- Ties the two upper rails of a standing desk converter together beneath its top, and carries the front pivots and the keyboard tray's hanger.
- Datum: the desk's middle plane (y = 0) and the MDF top's underside (z = 0).
- Rails: inner faces at y = ±253.4 mm, permanently joined to the bar's ends.
- Pivot lugs: on the bar's front face, y = 172 to 187 mm each side. Their pivots are 16.5 mm ahead of that face and 49 mm below the top.
- Tray hanger: two 3 mm plates straddle the bar, with outer faces at y = ±52 mm.
- The bar is also held up against the board between hanger and lugs.
- Load: 1 kN fore and aft at each pivot, at y = ±191 mm, when the desk is carried by its top.
- Dry office; 5,000 a year.

The bar is pushed fore and aft at two points and twisted by pivots that hang below it. A closed section handles both, so I take stock square tube, 20 x 20 x 2 mm in S235, sawn to 506.8 mm. Flat faces also make simple weld seats for rails, lugs and hanger.

Between the lugs the bending moment is 1 kN × 62 mm = 62 N m. With a section modulus of about 690 mm³ that is about 90 MPa; the screw holes lie in the middle of the upper and lower walls and add little.

Two M6 screws at y = ±140 mm hold it to the board, through 6.6 mm holes. Tightened across a hollow tube, they would draw the walls together. The upper wall is therefore opened to 10.5 mm, so that a spacer sleeve can drop in and stand on the lower wall. The holes are drilled in a jig before welding, and the welded frame is powder coated.

The model, in FreeCAD:

```python
"""Top crossbar. The origin is the bar's centre, 10 mm below the MDF top's underside; +z points up."""

import FreeCAD as App
import Part
from FreeCAD import Vector

M6_CLEAR = 6.6
TUBE, TUBE_WALL, TUBE_R = 20, 2, 3  # square tube: width, wall, outer corner radius
OUTER_Y = 233
ARM_DEPTH = 14
LOCK_SEAT_H = 1.3
PLAY = 0.1
OUTER_FACE_Y = OUTER_Y + ARM_DEPTH
LOCK_SEAT_Y = OUTER_FACE_Y + LOCK_SEAT_H
STRAP_Y = LOCK_SEAT_Y + PLAY
STUD_NUT = (6, 10, 5)
RAIL_Y = STRAP_Y + STUD_NUT[2]
TOP_BAR_SCREW_Y = 140
SLEEVE_HOLE = 10.5
SIDES = (-1, 1)
BAR_SCREWS = [(0, side * TOP_BAR_SCREW_Y) for side in SIDES]


def rounded_bar(width, length, radius):
    """Along y, centred on the origin."""
    bar = Part.makeBox(
        width, length, width, Vector(-width / 2, -length / 2, -width / 2)
    )
    long_edges = [
        e for e in bar.Edges if abs(e.Vertexes[0].Y - e.Vertexes[1].Y) > length / 2
    ]
    return bar.makeFillet(radius, long_edges)


def square_tube(length):
    """Along y."""
    bore = TUBE - 2 * TUBE_WALL
    outside = rounded_bar(TUBE, length, TUBE_R)
    inside = rounded_bar(bore, length, TUBE_R - TUBE_WALL)
    return outside.cut(inside)


result = square_tube(2 * RAIL_Y)
for x, y in BAR_SCREWS:
    screw_hole = Part.makeCylinder(M6_CLEAR / 2, 2 * TUBE, Vector(x, y, -TUBE))
    sleeve_hole = Part.makeCylinder(SLEEVE_HOLE / 2, TUBE, Vector(x, y, 0))
    result = result.cut(screw_hole).cut(sleeve_hole)

Part.show(result)
```
